This is the moving rail of a crossed-roller slide. Some slides have a friction drive and some run free; one rail should serve both. Yearly need: 1,350.

Datum: the rail's centreline and underside. Rows of 2 mm crossed rollers run at y = ±6, z = 2.5, against fixed rails whose faces are at y = ±6.4. Cages 0.5 mm thick run in the gaps. They are 38 mm long for ±22 mm of slide travel, or 34 mm for ±26 mm, and move half as far as the slide. Their 1.8 mm buffers, on edge in the roller rows, need stops at both ends.

The fixed body's top is at z = 5.5. In driven slides the load is a plate with its underside at z = 6 and a slot in it 0.5 mm deep and 11.4 wide; M3 screws come down through it at x = ±7.5 and ±22.5.

Underneath, two strips, 56 × 3.5 × 0.5 mm, are bonded at y = ±3.75 with their lower faces at z = −0.2. They must lie straight. The drive presses on one with 32 N.

Two raceways, two strip seats and a locating edge must all be parallel, so they are ground on one bar. The rollers call for hard steel: 440C stainless, milled, hardened, then ground.

The length is 60 mm, because a 38 mm cage moves ±11 and a 34 mm one ±13. The width is 11.2 mm, which leaves 0.8 mm on each side for the cage. At 6.5 mm high, the rail stands 0.5 mm into the load's slot and can lie against its shoulder.

Each side has a 90° vee with a 0.5 mm relief at its root for the grinding wheel.

Underneath, rebates 0.3 mm deep leave a middle land 4 mm wide. The strips are bonded against its edges at y = ±2, which sets them straight, and they stand 0.2 mm proud for the drive. In free slides the rebates stay empty.

Four M3 threads go right through. Two M2.5 threads in each end take pan screws whose heads stop the cages.

CAD program (CadQuery, mm):

```python
"""Centre rail."""

from math import radians, sqrt, tan
import cadquery as cq

JACKPOST = 2.18
PITCH = {1.6: 0.35, 2: 0.4, JACKPOST: 0.454, 2.5: 0.45, 3: 0.5}
LENGTH = 60
WIDTH = 30
WALL = 3
RAIL_H, SIDE_W, CENTRE_W, RAISE = 6, 5.6, 11.2, 0.5
KEY_H = 0.5  # a centre rail stands so far into the slot of what it carries
ROLLER = 2
RAIL_HOLES = (-22.5, -7.5, 7.5, 22.5)
END_Y, END_THREAD = 2.8, 3.7
ROOT_W, ROOT_AT = 0.5, 1.45  # grinding relief in the vee, from the rollers' middle
CHANNEL = WIDTH - 2 * WALL
SIDE_Y = (CHANNEL - SIDE_W) / 2
CENTRE_H = RAIL_H + KEY_H
ROLLER_Y = (CENTRE_W / 2 + SIDE_Y - SIDE_W / 2) / 2
STRIP_W = 3.5
STRIP_Y = 3.75
REBATE = 0.3


def blind(d, depth, point=140):
    """A blind tapped hole below z = 0 with its drill point; under the thread the core runs two pitches on."""
    pitch = PITCH[d]
    core, floor = (d - pitch) / 2, -depth - 2 * pitch
    return (
        cq.Workplane("XZ")
        .polyline([
            (0, 0),
            (d / 2, 0),
            (d / 2, -depth),
            (core, -depth),
            (core, floor),
            (0, floor - core / tan(radians(point / 2))),
        ])
        .close()
        .revolve(360, (0, 0), (0, 1))
    )


def rail(width, height, vees, vee_z, end_holes):
    """A bar with a 90 degree vee round each row of rollers, and threads for the end screws."""
    m25 = blind(2.5, END_THREAD)
    rows = cq.Workplane("YZ").pushPoints([(y, vee_z) for y in vees])
    bar = (
        cq.Workplane("XY")
        .box(LENGTH, width, height, centered=(True, True, False))
        .cut(rows.polygon(4, ROLLER * sqrt(2)).extrude(LENGTH / 2, both=True))
        .cut(rows.rect(2 * ROOT_AT, ROOT_W).extrude(LENGTH / 2, both=True))
    )
    for s in (-1, 1):
        end_hole = m25.rotate((0, 0, 0), (0, 1, 0), 90 * s)
        for y in end_holes:
            bar = bar.cut(end_hole.translate((s * LENGTH / 2, y, vee_z)))
    return bar


blank = rail(CENTRE_W, CENTRE_H, [-ROLLER_Y, ROLLER_Y], RAIL_H / 2 - RAISE, [-END_Y, END_Y])
holes = cq.Workplane("XY").pushPoints([(x, 0) for x in RAIL_HOLES]).circle(3 / 2).extrude(CENTRE_H)
rebates = (
    cq.Workplane("XY")
    .pushPoints([(0, s * (STRIP_Y + STRIP_W / 2)) for s in (-1, 1)])
    .rect(LENGTH, 2 * STRIP_W)
    .extrude(REBATE)
)
centre = blank.cut(holes).cut(rebates)

result = centre
```
